This gear carries a servo motor's torque to a robot's reducer and is replaced when worn. Datum: the large end of the shaft's taper, measured forward.

The shaft tapers 1:10 from 22 mm at 0 to 18 mm at 40 mm. A 4 mm wide, 12 mm long key is centred at 19 mm and stands 11.2 mm from the axis. The shaft's end has an M4 thread 12 mm deep. Behind the datum a fillet rises to a shoulder.

The driven wheel's face lies between 88 and 99 mm. It needs 14 teeth, module 1.25, 20°. The way there is a 30 mm bore.

Torque is 11.9 N m at peak in both directions and 18 N m in an emergency stop, at up to 4,500 rpm in gear grease. The fitter must be able to hold the shaft still while he turns the screw. 3,000 a year.

Small teeth under 11.9 N m in both directions need a hard skin and a tough core: 16MnCr5, turned, hobbed, case-hardened, then ground in the taper.

The pinion is 100 mm long and steps down from 26.5 through 24 to 20 mm. The sleeve clears the passage by 1.75 mm and leaves 1.8 mm of wall over the keyway. The bore goes 1.5 mm deeper than the shaft's end, so the taper seats first. It is made 0.02 mm small and goes on warm. The shrink fit carries the torque, and an M4 screw through a 5 mm hole secures it.

The teeth are 13 mm long, from 87 to 100. The run-out shaves up to 0.6 mm of their flanks at the rear and a 0.5 mm chamfer takes the tips in front, so they are full from 87.6 to 99.5, which covers the wheel with 0.4 mm to spare behind and 0.5 mm ahead. Behind them the gaps run out as the hob leaves. A crescent at the keyway's blind end takes the broach's chips, and thins the sleeve's wall there to 1.4 mm. Two flats, 20 across, lie beyond the bore, where the section is nearly solid, and take a spanner.

The model, in CadQuery:

```python
"""Pinion. z = 0 is the mouth of its taper, which lies at the datum, clear of the shaft's shoulder; forward is -z. The keyway and one spanner flat face +x."""

import math
import cadquery as cq

BREAK = 0.5  # chamfer of the bore's mouth and of the teeth's front end
NOSE_D = 22
NOSE_TAPER = 1 / 10
NOSE_GRIP = 0.02  # the pinion goes on 100 K warm and is drawn 0.2 up the taper; its screw only secures it
NOSE_KEY, NOSE_KEY_FLOOR = (4, 12), 7.2  # DIN 6885: width and length; it lies parallel to the axis
KEY_CLEAR = 0.25
PINION_L, SLEEVE_D, SLEEVE_L, WAIST_D, WAIST_L = 100, 26.5, 32, 24, 61
FLATS_AF, FLATS_FROM, FLATS_L = 20, 47.5, 10
MODULE, TEETH, BACKLASH, FACE_W, HOB_R = 1.25, 14, 0.06, 13, 23
TIP_D = MODULE * (TEETH + 2)
ROOT_D = TIP_D - 4.5 * MODULE
RUN_OUT_V, RUN_OUT_R = 60, ROOT_D / 2 - 0.5  # the gaps run out as vees
PINION_BORE_L, DRAW_HOLE, KEYWAY_L, CHIP_ROOM = 41.5, 5, 26, (12, 3)  # a crescent at the keyway's end takes the broach's chips


def polar(r, angle):
    return r * math.cos(math.radians(angle)), r * math.sin(math.radians(angle))


def lean(length, degrees):
    return length * math.tan(math.radians(degrees))


def broken(points):
    """Corners (diameter, z) of a turned outline; a third number is that corner's chamfer."""
    out = []
    for k, (d, z, *size) in enumerate(points):
        for other in (points[k - 1], points[(k + 1) % len(points)]) if size else ():
            share = size[0] / math.hypot((other[0] - d) / 2, other[1] - z)
            out.append((d + (other[0] - d) * share, z + (other[1] - z) * share))
        out += [] if size else [(d, z)]
    return out


def half_section(points):
    return cq.Workplane("XZ").polyline([(d / 2, z) for d, z in broken(points)]).close()


def gear_outline(module, teeth, thinner, root_d, tip_d):
    """Involute teeth of 20 degrees, with a gap on +x."""
    angle, base = math.radians(20), module * teeth / 2 * math.cos(math.radians(20))
    involute = lambda a: math.tan(a) - a
    half_tooth = lambda r: math.degrees((math.pi / 2 - thinner / module) / teeth + involute(angle) - involute(math.acos(min(base / r, 1))))
    foot = max(base, root_d / 2 + 0.2)
    radii = [foot + (tip_d / 2 - foot) * k / 3 for k in range(4)]
    outline = cq.Workplane("XY").moveTo(*polar(foot, 180 / teeth - half_tooth(foot)))
    for k in range(teeth):
        middle = (k + 0.5) * 360 / teeth
        rise, fall = ([polar(r, middle + way * half_tooth(r)) for r in radii] for way in (-1, 1))
        after = middle + 360 / teeth - half_tooth(foot)
        outline = (
            outline.spline(rise[1:], includeCurrent=True)
            .lineTo(*fall[-1])
            .spline(fall[-2::-1], includeCurrent=True)
            .lineTo(*polar(root_d / 2, middle + half_tooth(foot) + 0.6))
            .lineTo(*polar(root_d / 2, after - 0.6))
            .lineTo(*polar(foot, after))
        )
    return outline.close()


NOSE_KEYWAY_R = NOSE_KEY_FLOOR + NOSE_KEY[0] + KEY_CLEAR
MOUTH_D = NOSE_D - NOSE_GRIP
THROAT_D = MOUTH_D - NOSE_TAPER * PINION_BORE_L
PINION_OUTSIDE = [(TIP_D, -PINION_L, BREAK), (TIP_D, -WAIST_L - 1.5), (WAIST_D - 3, -WAIST_L - 1.5), (WAIST_D, -WAIST_L), (WAIST_D, -SLEEVE_L - 1.5),
                  (SLEEVE_D, -SLEEVE_L), (SLEEVE_D, 0, 1)]
PINION_INSIDE = [(MOUTH_D, 0, BREAK), (THROAT_D, -PINION_BORE_L), (DRAW_HOLE, -PINION_BORE_L)]
CHIP_ROOM_X = NOSE_KEYWAY_R + 0.4 - CHIP_ROOM[0] / 2

run_out, deep = FACE_W - PINION_L, TIP_D / 2 - RUN_OUT_R + 0.2

pinion = half_section([(DRAW_HOLE, -PINION_L), *PINION_OUTSIDE, *PINION_INSIDE]).revolve(360, (0, 0, 0), (0, 1, 0))

chip_room = cq.Workplane("XY", origin=(CHIP_ROOM_X, 0, -KEYWAY_L)).circle(CHIP_ROOM[0] / 2).extrude(-CHIP_ROOM[1])
keyway = cq.Workplane("XY", origin=(0, 0, -KEYWAY_L)).box(NOSE_KEYWAY_R, NOSE_KEY[0], KEYWAY_L, centered=(False, True, False))
flats = (
    cq.Workplane("XY", origin=(0, 0, -FLATS_FROM - FLATS_L))
    .rarray(FLATS_AF + 4, 1, 2, 1)
    .box(4, WAIST_D, FLATS_L, centered=(True, True, False))
)
pinion = pinion.cut(chip_room).cut(keyway).cut(flats)

teeth = gear_outline(MODULE, TEETH, BACKLASH, ROOT_D, TIP_D + 0.3).extrude(FACE_W).translate((0, 0, -PINION_L))
gaps = cq.Workplane("XY", origin=(0, 0, -PINION_L)).circle(TIP_D).extrude(FACE_W).cut(teeth)
pinion = pinion.cut(gaps)

half_vee = lean(deep, RUN_OUT_V / 2)
section = cq.Workplane("XY", origin=(0, 0, run_out))
vee = (
    section.polyline([(RUN_OUT_R, 0), (RUN_OUT_R + deep, -half_vee), (RUN_OUT_R + deep, half_vee)])
    .close()
    .revolve(34, (RUN_OUT_R + HOB_R, 0, 0), (RUN_OUT_R + HOB_R, 1, 0))
)
vee_end = (
    cq.Workplane("XY", origin=(0, 0, run_out))
    .polyline([(RUN_OUT_R, 0), (RUN_OUT_R + deep, -half_vee), (RUN_OUT_R + deep, 0)])
    .close()
    .revolve(180, (0, 0, 0), (1, 0, 0))
)
vee = vee.union(vee_end)
for k in range(TEETH):
    pinion = pinion.cut(vee.rotate((0, 0, 0), (0, 0, 1), k * 360 / TEETH))

result = pinion
```
